- Holds a hinge pin inside the upper and the lower corner of a sheet-steel oven door, and backs the door's face against its stop.
- Datum: the pin's axis, at the inner side of the door's top or bottom edge; x toward the door's middle, y toward its outer face, z into the door.
- Pin: M6 × 1 end, 10 long; its shoulder seats at z = 0.
- Door sheets round the corner: front at y = 10.5, lip at y = -7.7, side at x = -11.5 with its free edge at y = -6.2. Thickness and inside bend radius are 1.5.
- A liner screw, 3.5 thick, comes through the lip at x = 29, z = 6.5 and reaches in to y = -0.5.
- With the door open 180°, a stop 4 wide presses on the front sheet at x = 19, from z = 1.5 to 9.6.
- Load: 50 N of pull at the handle, 407 from the pin, gives 50 × 407 / 19 = 1,070 N, shared by two stops.
- 4,000 a year.

A thread for the pin and a backing for the stop lie 19 mm apart, so one bar does both. It runs to x = 27, which is 6 mm past the stop's far side. The liner screw stands only 0.25 mm beyond that end, so the bar is sawn to length +0/-0.5 mm. The stop's 535 N then passes through solid steel to the pin and does not bend the 1.5 mm sheet; over 4 × 8 mm it is only 17 MPa.

The section is 18 × 12. The 18 mm slides in under the lip with 0.2 mm to spare. The 12 mm backs the stop's whole contact and takes the pin's 10 mm end. Edges rounded to 1.5 mm let the bar sit right into the door's folded corner.

The end at the door's side is sawn at 10°. It meets the side sheet at its free edge, where the weld can be reached, and stands clear of the bend behind. A square end would foul that bend.

That weld is only about 10 mm long and cannot hold the bar alone, as the stop turns it about the pin with 535 × 19 = 10,200 N·mm. So the bar is also welded along its edges at z = 12, for 20 mm to the front sheet and 20 mm to the lip. These two welds lie 18 mm apart and take 10,200 / 18 = 565 N each, which is 28 MPa in a throat of 1 mm.

S235 bar is cheap and welds well to the door. The M6 hole is drilled and tapped after welding, so that heat cannot shift the hinge's axis.

CAD program (OpenSCAD, mm):

```openscad
// Hinge block. It backs the door's face where the stop meets it. Its mitred end is welded to the pan's side, which closes the corner.

$fn = 96;

DEPTH = 360;
MID_X = 231;
DOOR_W = 444;
DOOR_T = 22;
PAN_T = 1.5;  // the pan's folded edges are the door's frame; the liner only covers it
LINER_T = 0.8;
LINER_Y = DEPTH + 33;
DOOR_Y = LINER_Y + DOOR_T;
PIVOT_X = 22;
PIVOT_Y = DOOR_Y - 12;
HINGE_BLOCK_W = 18;
HINGE_BLOCK_H = 12;
HINGE_BLOCK_R = 1.5;
HINGE_BLOCK_MITRE = 10;
HINGE_BLOCK_Y = DOOR_Y - PAN_T - HINGE_BLOCK_W / 2 - PIVOT_Y;  // from the pivot
HINGE_BLOCK_TO = 27;
HEEL = [MID_X - DOOR_W / 2 + PAN_T - PIVOT_X, LINER_Y + LINER_T + 2 * PAN_T - PIVOT_Y];  // the edge of the pan's side at its corners
PIN_THREAD_D = 6;
eps = 0.01;

module bar() {
    translate([2 * HEEL[0], 0, 0])
        rotate([90, 0, 90])
            linear_extrude(HINGE_BLOCK_TO - 2 * HEEL[0])
                translate([HINGE_BLOCK_Y, HINGE_BLOCK_H / 2])
                    offset(r = HINGE_BLOCK_R)
                        offset(delta = -HINGE_BLOCK_R)
                            square([HINGE_BLOCK_W, HINGE_BLOCK_H], center = true);
}

// everything beyond the mitred end
module mitre() {
    size = 4 * HINGE_BLOCK_W;
    translate([HEEL[0], HEEL[1], -eps])
        rotate([0, 0, -HINGE_BLOCK_MITRE])
            translate([-size, -size / 2, 0])
                cube([size, size, HINGE_BLOCK_H + 2 * eps]);
}

difference() {
    bar();
    mitre();
    translate([0, 0, -eps])
        cylinder(d = PIN_THREAD_D, h = HINGE_BLOCK_H + 2 * eps);  // tapped
}
```
